Two joints of a welding robot turn on bought reducers, and each needs a carrier for its grease seal. Measure from the front face of the reducer's fixed flange, which is 189 mm across. A nose of 160 mm diameter stands 8 mm out of it, and inside the nose an output of 140 mm turns, ending at 26 mm, where the next link begins. On one of the joints that link's face steps 3 mm nearer, to 23 mm, outside a diameter of 174 mm. The seal is 140 × 160 × 12 mm and sits directly in front of the nose. Sixteen M8 screw heads on a 174 mm circle lie just below the flange's face and should be hidden from spatter. The part carries only the seal, must not touch the moving link, and has to come off for service. We need 600 a year.

The seal must run true to the output, so the ring centres on the reducer's own nose. It is turned from 6061-T6 tube, which leaves little to cut away, and painted.

Its rear bore is 160.06 mm, a slip fit on the nose with room for a film of flexible sealant. That holds it without screws and lets it be levered off. A plain foot would give a lever no hold, as it lies flush on a flange of the same diameter. So two notches are milled in the foot's rear edge, opposite each other, 10 mm wide, 5 mm deep and 2 mm high; they are set between screw heads, which stay covered. In front of the nose the bore is turned to 160 H8, which the seal is made for. A bore of 159.92 mm would be too tight: the seal's rubber cover is already made 0.25 to 0.45 mm over 160 mm, so the interference would be 0.33 to 0.53 mm. A lip 2 mm thick, open to 150 mm, stops the seal from walking forward.

The foot spreads to the flange's full 189 mm and covers the screw heads. From there the outside tapers to 170 mm at the front. The ring is 22 mm high and so stays 4 mm clear of the moving link's seat. The step round that seat comes nearest: it lies 1 mm ahead of the ring's front edge and 2 mm outside it, which leaves 2.2 mm.

The part in build123d (millimetres):

```python
"""Large seal ring. z = 0 is the reducer's mounting face, 19 behind the front face of its flange; z points to the moving link."""

import math
from collections import namedtuple
from build123d import *

BOND = 0.06  # play of a bonded seat
LEAD_IN = 0.5
Cycloid = namedtuple("Cycloid", "flange body output case_pcd case_screw out_pcd out_count spigot gap ratio")
SIZE_80 = Cycloid(189, 160, 140, 174, 8, 108, 12, 70, 54, 141)
CASE_FLANGE_T = 19
CASE_NOSE = 27
SEAL_W, SEAL_RING_END = 12, 41
NOTCH_W, NOTCH_DEPTH, NOTCH_H = 10, 5, 2  # a lever's hold under the foot; inner corners as the cutter leaves them


def outline(points, plane=Plane.XY):
    """A face from corners (u, v) or (u, v, radius)."""
    with BuildSketch() as sketch:
        with BuildLine():
            Polyline(*[p[:2] for p in points], close=True)
        make_face()
        for u, v, radius in [p for p in points if len(p) > 2]:
            fillet(sketch.vertices().sort_by_distance((u, v, 0))[0], radius)
    return facing_up(sketch.face(), plane)


def facing_up(face, plane):
    return plane * (face if face.normal_at().Z > 0 else -face)


def cornered(profile):
    """A turned profile (r, z) or (r, z, chamfer) as plain points."""
    points = []
    for k, (r, z, *size) in enumerate(profile):
        for other in (profile[k - 1], profile[(k + 1) % len(profile)]) if size else ():
            share = size[0] / math.dist((r, z), other[:2])
            points.append((r + (other[0] - r) * share, z + (other[1] - z) * share))
        points += [] if size else [(r, z)]
    return points


def turned(profile, at=Location(), mode=Mode.ADD):
    """Revolves a profile about the z of a location."""
    revolve(at * outline(cornered(profile), Plane.XZ), Axis.Z.located(at), mode=mode)


def seal_ring_profile(size):
    """Set on a reducer's case with flexible sealant, and levered off again: it holds the lip seal and hides the case's screws."""
    seat, r, lip = (size.body + BOND) / 2, size.body / 2, CASE_NOSE + SEAL_W  # r is turned to H8: the seal's cover is made oversize
    return [(seat, CASE_FLANGE_T, LEAD_IN), (size.flange / 2, CASE_FLANGE_T), (size.flange / 2, CASE_FLANGE_T + 4), (size.body / 2 + 5, SEAL_RING_END),
            (r - 5, SEAL_RING_END), (r - 5, lip), (r, lip), (r, CASE_NOSE + 1), (seat, CASE_NOSE)]


profile = seal_ring_profile(SIZE_80)

with BuildPart() as piece:
    turned(profile)
    with Locations((0, 0, CASE_FLANGE_T)), PolarLocations(SIZE_80.flange / 2, 2):  # midway between the case's screws, the nearest of which are at 11.25 degrees
        Box(2 * NOTCH_DEPTH, NOTCH_W, 2 * NOTCH_H, mode=Mode.SUBTRACT)

result = piece.part
```
